- One half of a robot car's gear housing; 40,000 a year.
- Datum: output axis at the joint face; x towards the motor, z into this half. The closed housing is 18.6 mm thick, split in the middle.
- Output shaft: 5.4 mm, right through at x 0. A loose gear on it has its back at z 1.0, with a recess 7.7 wide and 0.8 deep, and needs centring before the shaft goes in.
- Steel pin: 2 mm, at x 11, ending at z 8.2. Its gear, 14.1 across, has its back at z 4.4; the motor's pinion pushes it down near x 17.5 with 1 N.
- Motor: axis along x in the joint face, front at x 25.7, 20.1 across, 15.1 over its flats, front boss 6.1.
- M3 mounting screws pass through at x 20.5, y ±8.75.
- Two 2.2 mm tapping screws come through the other half at x 22.7, y ±5, and close the housing; their tips reach z 6.3.
- A strap round the motor's rear end keeps it in. It hooks onto each half at x 30.2, through a window 5 mm wide.
- The car's deck rests on the housing 12.2 mm from the output axis, at +y or -y, as the part serves both sides of the car. The mounting screws' nuts under it need room for a spanner.
- Two 1.3 mm motor leads need strain relief.
- Held wheel: 0.2 N m.

Bearings, gear seats and motor seat must all stay in line, so one ABS moulding carries them. It parts at the joint face, with 1.3 mm walls and 0.6° of draft.

The shaft's boss rises to z 0.3 and gives a bearing about 9 mm long, bored 5.55 mm. Its outside is 7.4 mm, so it enters the loose gear's recess and centres that gear until the shaft is in.

The pin's boss ends at z 4.45, which leaves its gear 0.05 mm of play. A small post of the same height stands at x 17.25, under the pinion's push, so the gear can't tilt out of mesh.

Half a cradle holds the motor with 0.1 mm of play, and a round seat centres its front boss. Four 1.5 mm pegs line up the other half. The mounting holes run through solid corner bosses that take the screws' clamping. Two forks with 1.1 mm slots pinch the 1.3 mm leads.

The model, in FreeCAD:

```python
"""Gearbox base."""

import math
import FreeCAD as App
import Part
from FreeCAD import Vector

BOX_T, BOX_H = 18.6, 23
BOX_FRONT, BOX_REAR, BOX_CORNER = -11.3, 25.7, 5
BOX_WALL, BULKHEAD = 1.3, 1.5
DRAFT, BOSS_DRAFT = 0.6, 1
SHUT_OFF = 4  # slope of faces where one mould half shuts on the other
MOUNT_X, MOUNT_PITCH, MOUNT_BORE, MOUNT_BOSS_R = 20.5, 17.5, 3.3, 2.8
PAD_XS, PAD_W, PAD_H = (-3, 22), 2, 0.7  # the deck rests on these ribs, so that the upper nuts and a spanner have room under it
CLIP_X, CLIP_Y, CLIP_T, CLIP_W, CLIP_FLOOR, CLIP_TOP, CLIP_SLOT = 34.5, 8.3, 1.4, 4.2, 8.5, 11.2, 1.1  # a fork that grips each motor lead
LUG_X, LUG_W, LUG_T, LUG_HOLE = -13.8, 5, 2.8, 2.6
CRADLE_END, CRADLE_WALL, CRADLE_PLAY = 36.5, 1.1, 0.1
HOOK_X, HOOK_L, HOOK_W, HOOK_H = 30.2, 3.6, 4.6, 1.4
BOX_SCREW_X, BOX_SCREW_Y = 22.7, 5
BOX_SCREW_SEAT_D = 4.4
BOX_SCREW_PILOT = 1.7
PEGS, PEG_D, PEG_H, PEG_BOSS_R = [(-8.2, 8.4), (7, 9.3)], 1.5, 2, 1.8
SHAFT_BORE, NOSE_SEAT = 5.55, 6.14
SHAFT_BOSS_R = 3.7
PIN_X = 11
PIN_SEAT = 2.03
PIN_FOOT = -8.2
PIN_BOSS_R = 2
LEAD_IN = 0.3
END_PLAY, CROWN_PLAY = 0.1, 0.05
CROWN_BACK = -4.4
CROWN_RIM, CROWN_POST_R = (5.95, 7.05), 0.8
SECOND_BACK = -1
PILOT_DEPTH = 0.8
CAN_D = 20.1
CAN_FLATS = 15.1
BOX_FLOOR = BOX_T / 2 - BOX_WALL
SHAFT_SEAT = END_PLAY - SECOND_BACK - PILOT_DEPTH  # top of the base's bearing boss
CRADLE_FLAT = CAN_FLATS / 2 + CRADLE_PLAY + CRADLE_WALL


def slope(height, degrees=DRAFT):
    return height * math.tan(math.radians(degrees))


def prism(points, direction):
    return Part.Face(Part.makePolygon(points + points[:1])).extrude(direction)


def box_outline(inset, rear, z):
    x, y, r = BOX_FRONT + inset, BOX_H / 2 - inset, BOX_CORNER - inset
    up = Vector(0, 0, 1)
    return Part.Wire([
        Part.makeLine(Vector(rear, -y, z), Vector(rear, y, z)),
        Part.makeLine(Vector(rear, y, z), Vector(x + r, y, z)),
        Part.makeCircle(r, Vector(x + r, y - r, z), up, 90, 180),
        Part.makeLine(Vector(x, y - r, z), Vector(x, r - y, z)),
        Part.makeCircle(r, Vector(x + r, r - y, z), up, 180, 270),
        Part.makeLine(Vector(x + r, -y, z), Vector(rear, -y, z)),
    ])


def drafted_box(inset, rear, height):
    d = slope(height)
    return Part.makeLoft([box_outline(inset, rear, 0), box_outline(inset + d, rear - d, height)], True, True)


def drafted_block(x, y, z, length, width, height):
    """A block centred on x and y that stands on z and narrows upwards."""
    wires = []
    for level, d in ((z, 0), (z + height, slope(height))):
        a, b = length / 2 - d, width / 2 - d
        corners = [Vector(x + i * a, y + j * b, level) for i, j in ((-1, -1), (1, -1), (1, 1), (-1, 1), (-1, -1))]
        wires.append(Part.makePolygon(corners))
    return Part.makeLoft(wires, True, True)


def corner_outline(grow, z):
    x, y, r = MOUNT_X, MOUNT_PITCH / 2, MOUNT_BOSS_R + grow
    x_max, y_max = BOX_REAR - 1 + grow, BOX_H / 2 - 0.5 + grow
    return Part.Wire([
        Part.makeCircle(r, Vector(x, y, z), Vector(0, 0, 1), 180, 270),
        Part.makeLine(Vector(x, y - r, z), Vector(x_max, y - r, z)),
        Part.makeLine(Vector(x_max, y - r, z), Vector(x_max, y_max, z)),
        Part.makeLine(Vector(x_max, y_max, z), Vector(x - r, y_max, z)),
        Part.makeLine(Vector(x - r, y_max, z), Vector(x - r, y, z)),
    ])


def cradle_block(grow, start, lean):
    """Half of the motor's section, grown, from start to the cradle's sloping end."""
    can = Part.makeCylinder(CAN_D / 2 + grow, CRADLE_END + 1, Vector(0, 0, 0), Vector(1, 0, 0))
    flats = Part.makeBox(CRADLE_END + 1, 2 * CAN_D, CAN_FLATS / 2 + grow, Vector(0, -CAN_D, 0))
    side = [(start - slope(CRADLE_FLAT, lean), 0), (CRADLE_END, 0), (CRADLE_END - slope(CRADLE_FLAT + 1, SHUT_OFF), CRADLE_FLAT + 1),
            (start + slope(1, lean), CRADLE_FLAT + 1)]
    return can.common(flats).common(prism([Vector(x, -CAN_D, z) for x, z in side], Vector(0, 2 * CAN_D, 0)))


def housing_half():
    """What base and cover share. The parting face lies on z = 0."""
    pegs = [(x, side * y) for x, y in PEGS for side in (1, -1)]
    half = drafted_box(0, BOX_REAR, BOX_T / 2)
    half = half.makeFillet(0.7, [e for e in half.Edges if e.CenterOfMass.z > BOX_T / 2 - 0.01 and e.CenterOfMass.x < BOX_REAR - 1])
    pads = [drafted_block(x, 0, 0, PAD_W, BOX_H + 2 * PAD_H, BOX_FLOOR) for x in PAD_XS]
    half = half.multiFuse([cradle_block(CRADLE_PLAY + CRADLE_WALL, BOX_REAR - 1, 0)] + pads).removeSplitter()
    half = half.cut(drafted_box(BOX_WALL, BOX_REAR - BULKHEAD, BOX_FLOOR))

    bosses = [Part.makeCone(PEG_BOSS_R, PEG_BOSS_R + slope(BOX_FLOOR, BOSS_DRAFT), BOX_FLOOR, Vector(x, y, 0)) for x, y in pegs]
    for y in (-BOX_SCREW_Y, BOX_SCREW_Y):
        bosses.append(Part.makeCone(BOX_SCREW_SEAT_D / 2 + 0.1, BOX_SCREW_SEAT_D / 2 + 0.75, BOX_FLOOR, Vector(BOX_SCREW_X, y, 0)))
    # boss of each mounting hole, run into the corner
    boss = Part.makeLoft([corner_outline(0, 0), corner_outline(slope(BOX_FLOOR, BOSS_DRAFT), BOX_FLOOR)], True, True)
    bosses += [boss, boss.mirror(Vector(0, 0, 0), Vector(0, 1, 0))]
    half = half.multiFuse(bosses).removeSplitter()

    half = half.cut(cradle_block(CRADLE_PLAY, BOX_REAR, DRAFT))
    # seat of the motor's front boss
    half = half.cut(Part.makeCylinder(NOSE_SEAT / 2, 2 * BULKHEAD + 2, Vector(BOX_REAR + BULKHEAD + 1, 0, 0), Vector(-1, 0, 0)))

    lug_end = LUG_X - LUG_W / 2
    lug = Part.makeBox(BOX_FRONT + 0.5 - lug_end, LUG_W, LUG_T / 2, Vector(lug_end, -LUG_W / 2, 0))
    lug = lug.makeFillet(1, [e for e in lug.Edges if e.CenterOfMass.x < lug_end + 0.01 and abs(e.CenterOfMass.y) > LUG_W / 2 - 0.01])
    lug = lug.cut(Part.makeCylinder(LUG_HOLE / 2, LUG_T / 2, Vector(LUG_X, 0, 0)))
    # hook for the strap, with a ramp behind
    side = [(HOOK_X, CRADLE_FLAT), (HOOK_X + HOOK_L, CRADLE_FLAT), (HOOK_X + 1.2, CRADLE_FLAT + HOOK_H), (HOOK_X, CRADLE_FLAT + HOOK_H)]
    hook = prism([Vector(x, -HOOK_W / 2, z) for x, z in side], Vector(0, HOOK_W, 0))
    half = half.multiFuse([lug, hook]).removeSplitter()

    for y in (-MOUNT_PITCH / 2, MOUNT_PITCH / 2):
        half = half.cut(Part.makeCone(MOUNT_BORE / 2 + slope(BOX_T / 2), MOUNT_BORE / 2, BOX_T / 2, Vector(MOUNT_X, y, 0)))
    return half


def lead_in(diameter, position):
    """The chamfer of a bore whose mouth lies at position and looks down."""
    return Part.makeCone(diameter / 2 + LEAD_IN, diameter / 2, LEAD_IN, position)


pin_seat, bore_l, clip_foot = CROWN_PLAY - CROWN_BACK, BOX_T / 2 - SHAFT_SEAT - LEAD_IN, CRADLE_FLAT / 2 - 0.5

clip = drafted_block(CLIP_X, CLIP_Y, clip_foot, CLIP_T, CLIP_W, CLIP_TOP - clip_foot)
side = [(CLIP_SLOT / 2, CLIP_FLOOR), (CLIP_SLOT / 2, CLIP_TOP - 2 * LEAD_IN), (CLIP_SLOT / 2 + LEAD_IN, CLIP_TOP)]
slot = [Vector(0, CLIP_Y + y, z) for y, z in side] + [Vector(0, CLIP_Y - y, z) for y, z in side[::-1]]
clip = clip.cut(prism(slot, Vector(CRADLE_END, 0, 0)))
clip = clip.cut(cradle_block(CRADLE_PLAY + CRADLE_WALL / 2, BOX_REAR, 0))
clips = [clip, clip.mirror(Vector(0, 0, 0), Vector(0, 1, 0))]

base = housing_half().multiFuse(clips).removeSplitter()

# bearing boss, which centres the second gear until the shaft is in
shaft_boss = Part.makeCone(SHAFT_BOSS_R, SHAFT_BOSS_R + slope(BOX_FLOOR - SHAFT_SEAT), BOX_FLOOR - SHAFT_SEAT, Vector(0, 0, SHAFT_SEAT))
pin_l = BOX_FLOOR - pin_seat
pin_boss = Part.makeCone(PIN_BOSS_R, PIN_BOSS_R + slope(pin_l, BOSS_DRAFT), pin_l, Vector(PIN_X, 0, pin_seat))
# backs the crown gear under the motor's pinion, so that it can't tilt out of mesh
post = Part.makeCone(CROWN_POST_R, CROWN_POST_R + slope(pin_l, BOSS_DRAFT), pin_l,
                     Vector(PIN_X + CROWN_RIM[1] - CROWN_POST_R, 0, pin_seat))
base = base.multiFuse([shaft_boss, pin_boss, post]).removeSplitter()

base = base.cut(lead_in(SHAFT_BORE, Vector(0, 0, SHAFT_SEAT)))
base = base.cut(Part.makeCone(SHAFT_BORE / 2, SHAFT_BORE / 2 + slope(bore_l), bore_l, Vector(0, 0, SHAFT_SEAT + LEAD_IN)))
base = base.cut(Part.makeCylinder(PIN_SEAT / 2, -PIN_FOOT - pin_seat, Vector(PIN_X, 0, pin_seat)))
base = base.cut(lead_in(PIN_SEAT, Vector(PIN_X, 0, pin_seat)))

pegs = []
for x, y in PEGS:
    for sign in (1, -1):
        peg = Part.makeCylinder(PEG_D / 2, PEG_H, Vector(x, sign * y, -PEG_H))
        pegs.append(peg.makeChamfer(0.3, [e for e in peg.Edges if e.CenterOfMass.z < -PEG_H + 0.01]))
base = base.multiFuse(pegs).removeSplitter()

for y in (-BOX_SCREW_Y, BOX_SCREW_Y):
    base = base.cut(Part.makeCone(BOX_SCREW_PILOT / 2 + slope(BOX_FLOOR / 2), BOX_SCREW_PILOT / 2 - slope(BOX_FLOOR / 2), BOX_FLOOR - 0.5,
                                  Vector(BOX_SCREW_X, y, 0)))

result = base.removeSplitter()
Part.show(result)
```
